The first joint of a robot arm stands on a pedestal, and this part connects them. Datum is the pedestal's top on the joint's axis.

Below: four M8 threads on a 168 mm circle at 45°, starting 3 mm under the surface, for screws 30 mm long. Two 8 mm pins on the same circle at 0° and 180° stand 7 mm high. A cable duct passes 96 mm from the axis.

Above: the joint ends in a spigot of 132.9 mm, from z = 78 to a shoulder at z = 92. It has eight radial M5 threads at z = 85, the first at 22.5°. A rubber band, 1.5 mm thick, covers these screws and should end up flush with the joint's 148 mm barrel.

Power leads with plugs of 18 mm pass down the middle. The joint loads the part with up to 433 N m, as tilt or as twist. Fifty a year, white, wiped with alcohol.

It is a round transition from a wide bolt circle to a narrower socket. At 50 a year I turn it from 6061 tube, which needs no pattern and brings socket and base true to each other. Then it is drilled, milled and powder-coated. The socket's bore and end face, the underside, the pin holes and the screws' seats are masked: a coat of 0.06 to 0.1 mm would more than fill the 0.05 mm of play round the spigot and the pins.

The base is 190 mm across, just inside the duct. From there a cone runs up to the socket: 133 mm bore, 14.5 mm deep. Eight countersunk M5 screws sit flush in a band seat of 145 mm. Twist puts 433 / (8 × 0.0665) = 810 N on each.

The socket's wall is 6 mm. As a plain tube of 145/133 mm it sees 433,000 / 87,400 = 5 MPa in tilt; even three times that at the edges of the screw holes is low for 6061.

The M8 heads bear 12 mm above the base, in 17 mm scallops cut down through the cone so that a key gets in. The screws then reach 15 mm below the threads' start. Two blind holes, 9 mm deep, take the pins. The open middle passes the plugs.

The model, in build123d:

```python
"""Arm foot. z = 0 is the end of the joint's housing; the pedestal's top is at z = -95."""

from types import SimpleNamespace
from build123d import *

CLEARANCE = {2: 2.4, 2.5: 2.9, 3: 3.4, 4: 4.5, 5: 5.5, 6: 6.6, 8: 9, 10: 11, 12: 13.5}
COUNTERSINK = 2.24  # ISO 10642 head, in diameters
LEAD_IN = 0.5
PRESS = 0.01
SHOULDER_H = 180
FOOT_R, FOOT_BOLTS = 95, 84
COLLAR, FACE = -1, -3  # in a joint's frame, z = 0 at the housing's output end: the two faces of the output collar
WASHER_ROOM = 1
BAND_T = 1.5
STANDOFF = 8
BOARD_T = 1.6
BOARD_SPACER = 6
CABLE_PLATE_T = 4
ENCODER_NUT_H = 2.5
ENCODER_GAP = 1.3
ENCODER_SETTING = 0.5
XT60 = SimpleNamespace(name="XT60", width=15.6, height=8.4, to_pins=16.4, plug=9, pins=(-3.6, 3.6), hole=2.7, core=3.6)


def joint_size(**sizes):
    """One size of joint, with the places along its axis that follow from the stack of parts."""
    s = SimpleNamespace(**sizes)
    s.length = s.to_branch + s.to_cap
    s.branch = Pos(s.to_next, 0, s.to_branch) * Rot(0, 90, 0)
    s.rebate = s.radius - BAND_T
    s.ledge = s.cross_h + s.spline_t
    s.boss_seat = COLLAR + s.boss_screw[0] + 0.5  # of the flexspline's screws, sunk in the output bearing
    s.boss_top = s.cross_h + s.boss_h
    s.hub = s.boss_top + s.clamp_h  # top of the flexspline's clamp ring
    s.front = s.gear_end - 3 + s.seal_h + WASHER_ROOM  # front bearing, which floats
    s.cup_start = s.gear_end + s.plate_t
    s.stator = s.front + s.bearing[2] + 1
    s.rear = s.stator + s.stator_h + 1.5  # rear bearing, which locates the rotor
    s.cup_end = s.rear + s.bearing[2] + 2
    s.collar = s.cup_end + 1.5  # end of the journal beyond the retaining ring
    s.brake_top = s.cup_end + s.brake_h
    s.board = s.brake_top + STANDOFF
    s.board_top = s.board + BOARD_T
    s.shaft_end = s.board - ENCODER_GAP - 1.5 - ENCODER_SETTING
    s.steady = s.board_top + BOARD_SPACER  # cable plate and the centre tube's bearing
    s.steady_top = s.steady + CABLE_PLATE_T
    s.tube_end = s.steady_top + ENCODER_NUT_H + ENCODER_SETTING
    s.journal = s.bearing[0] / 2
    s.seat, s.flat, s.rotor_seat = s.journal - 0.5, s.journal - 1.2, s.journal + 1.1
    s.bearing_seat = s.bearing[1] / 2 + PRESS / 2  # H7: the outer rings slide
    s.wave = s.gear_end - 4 - s.wave_h
    return s


LARGE = joint_size(name="L", gear=32, radius=74, wall=5, to_branch=85, to_next=91, to_cap=84, cap_r=64.2, board_r=63, cap_h=8, cap_screw=(3, 12, 4), cap_bolts=69.5,
                   spigot=66.5, spigot_h=14, rim=58, radial_screw=(5, 14, 8), dish=-7, output_screw=(8, 16, 8), output_bolts=36,
                   pilot=15, boss_r=26, boss_h=4, boss_screw=(6, 20, 12), boss_bolts=21, clamp_h=15, tube_bearing=(30, 37, 4), tube_bearing_name="6706", dowels=(31.5, 90, 335),
                   cross_r=48, cross_h=14, spline_t=3, ledge_h=13, gear_screw=(5, 20, 16), gear_bolts=61, gear_seat=6, gear_r=55, gear_end=54, flex_r=41, wave_h=13,
                   bearing=(30, 42, 7), bearing_name="6806", seal_r=18.5, seal_h=4, nose_seal=(26, 34, 4), plate_t=5, cup_screw=(4, 16, 6), cup_bolts=50, cup_r=45.5, stator_r=42.5, stator_h=40, rotor_r=26,
                   bore=23, tube=(22, 1.5), tube_pitch=0.5, brake_r=42, brake_h=19, brake_bolts=37, brake_screw=25, encoder_r=28, poles=64,
                   riser=55, winding=34, motor_lead=2.6, branch_plug=XT60, tube_plug=XT60, heat_shelf=True,
                   watts=750, torque=3, amps=(15, 23), holding=3.5, ratio=120, mean_limit=281, rated=280, peak=433, speed=120,
                   grams=dict(spline=1150, flex=95, wave=330, outer=640, inner=560, stator=800, rotor=230, brake=500, hub=60, bearing=24, encoder=30))
FLIP = Rot(180, 0, 0)


def corners(points):
    """Each corner of a closed outline: its place, the ways to its two neighbours, and its chamfer or radius."""
    for before, (u, v, *size), after in zip(points[-1:] + points[:-1], points, points[1:] + points[:1]):
        here = Vector(u, v)
        yield here, (Vector(before[:2]) - here).normalized(), (Vector(after[:2]) - here).normalized(), size[0] if size else 0


def section(points, plane=Plane.XZ):
    """A lathe section through (radius, z) or (radius, z, chamfer)."""
    cut = [p for here, back, on, size in corners(points) for p in ([here + back * size, here + on * size] if size else [here])]
    with BuildSketch(plane) as sketch:
        with BuildLine():
            Polyline(*cut, close=True)
        make_face()
    return sketch.sketch


def circle(radius, count, z=0, start=None):
    first = 180 / count if start is None else start
    return [Rot(0, 0, first + 360 * k / count) * Pos(radius, 0, z) for k in range(count)]


def flipped(places):
    return [place * FLIP for place in places]


def within(frame, places):
    return [frame * place for place in places]


def cut_holes(places, profile):
    with BuildPart(mode=Mode.PRIVATE) as tool:
        revolve(section(profile))
    with Locations(*places):
        add(tool.part, mode=Mode.SUBTRACT)


def bored(places, diameter, depth, above=0):
    cut_holes(places, [(0, above), (0, -depth), (diameter / 2, -depth), (diameter / 2, above)])


def clear(places, thread, depth, above=0):
    bored(places, CLEARANCE[thread], depth, above)


def countersunk(places, thread, depth, above=0):
    r, head = CLEARANCE[thread] / 2, COUNTERSINK * thread / 2
    cut_holes(places, [(0, above), (0, -depth), (r, -depth), (r, r - head), (head + above, above)])


FOOT_SCREWS, FOOT_DOWELS = circle(FOOT_BOLTS, 4), circle(FOOT_BOLTS, 2, 0, 0)


def radial_spots(s):
    """Seats of the screws that tie a spigot into its socket, under the band."""
    return [spot * Rot(0, 90, 0) for spot in circle(s.rebate - 0.3, s.radial_screw[2], FACE - s.spigot_h / 2)]


def socket_outside(s):
    """The seat of the band, from its shoulder to the socket's face."""
    return [(s.radius - 0.5, FACE - s.spigot_h + 0.5), (s.rebate, FACE - s.spigot_h + 0.5), (s.rebate, FACE)]


def socket_inside(s):
    return [(s.spigot, FACE, LEAD_IN), (s.spigot, FACE - s.spigot_h - 0.5), (s.spigot - 2, FACE - s.spigot_h - 0.5)]


def socket_holes(s, frame=Location()):
    countersunk(within(frame, radial_spots(s)), s.radial_screw[0], s.rebate - s.spigot + 0.5, 0.6)


def at_height(places, z):
    return [Pos(0, 0, z - place.position.Z) * place for place in places]


FOOT_LOW = LARGE.to_branch - SHOULDER_H
FOOT_SEAT, FOOT_SCALLOP = 12, 17

s = LARGE
with BuildPart() as foot:
    revolve(section([(72, FOOT_LOW), (FOOT_R, FOOT_LOW, LEAD_IN), (FOOT_R, FOOT_LOW + 10), (s.radius - 0.5, -22), *socket_outside(s), *socket_inside(s), (s.spigot - 2, -45)]))
    socket_holes(s)
    bored(at_height(FOOT_SCREWS, FOOT_LOW + FOOT_SEAT), FOOT_SCALLOP, 0, 70)
    clear(at_height(FOOT_SCREWS, FOOT_LOW + FOOT_SEAT), 8, FOOT_SEAT)
    cut_holes(flipped(at_height(FOOT_DOWELS, FOOT_LOW)), [(0, 0), (0, -9 - 0.3 * 8.1), (8.1 / 2, -9), (8.1 / 2, 0)])

result = foot.part
```
